- Makes the three boom links of a toy robot arm, which should look bowed, not straight.
- Datum: first pivot hole, x towards the second, 135 mm away. All three links must have exactly that length.
- Each link is to be 9.8 mm thick in all, between neighbours spaced at 10 mm.
- Pivots: a 5.9 mm axle or peg shank in a 6.2 mm ring at each end. Elsewhere, standard peg holes: 7.6 mm mouth, 3.9 mm deep, with a 7.72 mm groove into which the beads of a peg snap.
- The driven link is turned by a pin about 12 mm from its first pivot, with 67 N when the drive slips; that is 0.79 N m of bending.
- Covers plug into the sides of two links, along the bow.
- Cost matters: as few moulds as possible.
- 60,000 links a year.

The three links are alike, so one mould can make them all. Each is split into two equal halves, so that its holes and pockets are cored from one side only. The piece is therefore half a link, 4.9 mm thick with a flat back. The bow is symmetrical, so two of them lie back to back and match, and a year needs 120,000.

The split saves no mould: a whole link, cored from both faces, would also need just one, without slides. It would take 60,000 mouldings a year instead of 120,000, and no pegs to lock halves together. Have both priced before the mould is ordered.

The centre line is an arc of 135 mm radius over 60 degrees, which gives the 135 mm between end holes. Thirteen holes follow it in 5 degree steps, 11.8 mm apart. The second one takes the driving pin; others take covers and the pegs that lock the halves together.

At a hole the paired section still has about 94 mm³ against bending, so 785 N mm gives 8 MPa, which ABS carries with ease. Each half has the full mouth of a hole and 1 mm of its ring. Everything opens to one side but a groove in each mouth, 0.06 mm deep, and the core pin strips from that, so the injection mould needs no slides. Pockets 3 mm deep between the holes keep the walls thin.

The part in CadQuery (millimetres):

```python
"""Curved rod. Half as thick as a rod: two of them, back to back, make a link of the boom."""

import math
import cadquery as cq

PITCH = 10
WIDE, THICK = 9.9, 9.8  # section of a rod
HALF, EDGE = THICK / 2, PITCH / 2  # from the middle of a cell to its face, and to where the next cell begins
DRAFT, POCKET_DRAFT = 0.6, 1.5
MOUTH, RING, RING_LENGTH, RING_WAIST = 7.6, 6.2, 2, 0.5  # a hole has two mouths and a narrow ring between them, drafted to its waist
SEAT = (PITCH - RING_LENGTH) / 2  # how far a peg enters a cell
FLARE = 0.05
MOUTH_LEAD, THROAT, RAMP, GROOVE = 2.2, 2.8, 0.3, 7.72  # behind its throat a mouth has a groove of 1.6%, from which the core pin strips
TUBE = 9.7  # outside of the wall round a hole
POCKET = 3
ARC_RADIUS, ARC_STEP, ARC_HOLES = 135, 5, 13
ARC_ANGLE = ARC_STEP * (ARC_HOLES - 1)
CHORD = 2 * ARC_RADIUS * math.sin(math.radians(ARC_ANGLE / 2))


def spun(points):
    """A solid of revolution about z, from its (radius, z) outline."""
    return cq.Workplane("XZ").polyline(points).close().revolve(360, (0, 0, 0), (0, 1, 0))


def throat(depth, lead, flare):
    """Outline of a plain peg hole that opens toward +z on the face of a cell whose middle is the origin."""
    return [(0, EDGE), (MOUTH / 2 + flare, EDGE), (MOUTH / 2, EDGE - lead), (MOUTH / 2, EDGE - depth)]


def mouth():
    """The same with the groove into which the beads of a peg snap."""
    entry = throat(THROAT, MOUTH_LEAD, FLARE)
    return entry + [(GROOVE / 2, EDGE - THROAT - RAMP), (MOUTH / 2, EDGE - THROAT - 2.5 * RAMP), (MOUTH / 2 - 0.01, EDGE - SEAT)]


def lattice_hole():
    half = mouth() + [(RING / 2 + 0.02, RING_LENGTH / 2)]
    return spun(half + [(RING / 2, RING_WAIST)] + [(r, -z) for r, z in reversed(half)])


def arc_point(index, radius=ARC_RADIUS):
    """Where a hole of the curved rod lies; the first is the origin and the last lies on +x."""
    angle = math.radians(index * ARC_STEP - ARC_ANGLE / 2)
    return CHORD / 2 + radius * math.sin(angle), ARC_RADIUS * math.cos(math.radians(ARC_ANGLE / 2)) - radius * math.cos(angle)


def slot_arc(width, z):
    """Outline of a round-ended slot along the row of holes, at height z."""
    outer, inner = ARC_RADIUS + width / 2, ARC_RADIUS - width / 2
    middle, last = ARC_HOLES // 2, ARC_HOLES - 1
    return (
        cq.Workplane("XY", origin=(0, 0, z))
        .moveTo(*arc_point(0, outer))
        .threePointArc(arc_point(middle, outer), arc_point(last, outer))
        .tangentArcPoint(arc_point(last, inner), relative=False)
        .threePointArc(arc_point(middle, inner), arc_point(0, inner))
        .tangentArcPoint(arc_point(0, outer), relative=False)
        .close()
        .val()
    )


def slot_body(bottom_width, top_width, bottom, top):
    """A curved slot with drafted sides, between two heights."""
    outlines = [slot_arc(bottom_width, bottom), slot_arc(top_width, top)]
    return cq.Workplane(obj=cq.Solid.makeLoft(outlines, True))


holes = [arc_point(k) for k in range(ARC_HOLES)]


def at_holes(body):
    """A copy of the body at each hole."""
    solid = body.val()
    return cq.Workplane("XY").pushPoints(holes).eachpoint(lambda loc: solid.moved(loc))


# the pockets narrow toward their floor, where the walls round the holes are thickest
inset = POCKET * math.tan(math.radians(POCKET_DRAFT))
floor = HALF - POCKET
tube = cq.Workplane(obj=cq.Solid.makeCone(TUBE / 2 + inset, TUBE / 2, POCKET, cq.Vector(0, 0, floor)))
pockets = slot_body(MOUTH - 2 * inset, MOUTH, floor, HALF).cut(at_holes(tube))

top_width = WIDE - 2 * HALF * math.tan(math.radians(DRAFT))
rod = (
    slot_body(WIDE, top_width, 0, HALF)
    .cut(pockets)
    .cut(at_holes(lattice_hole()))
)

result = rod
```
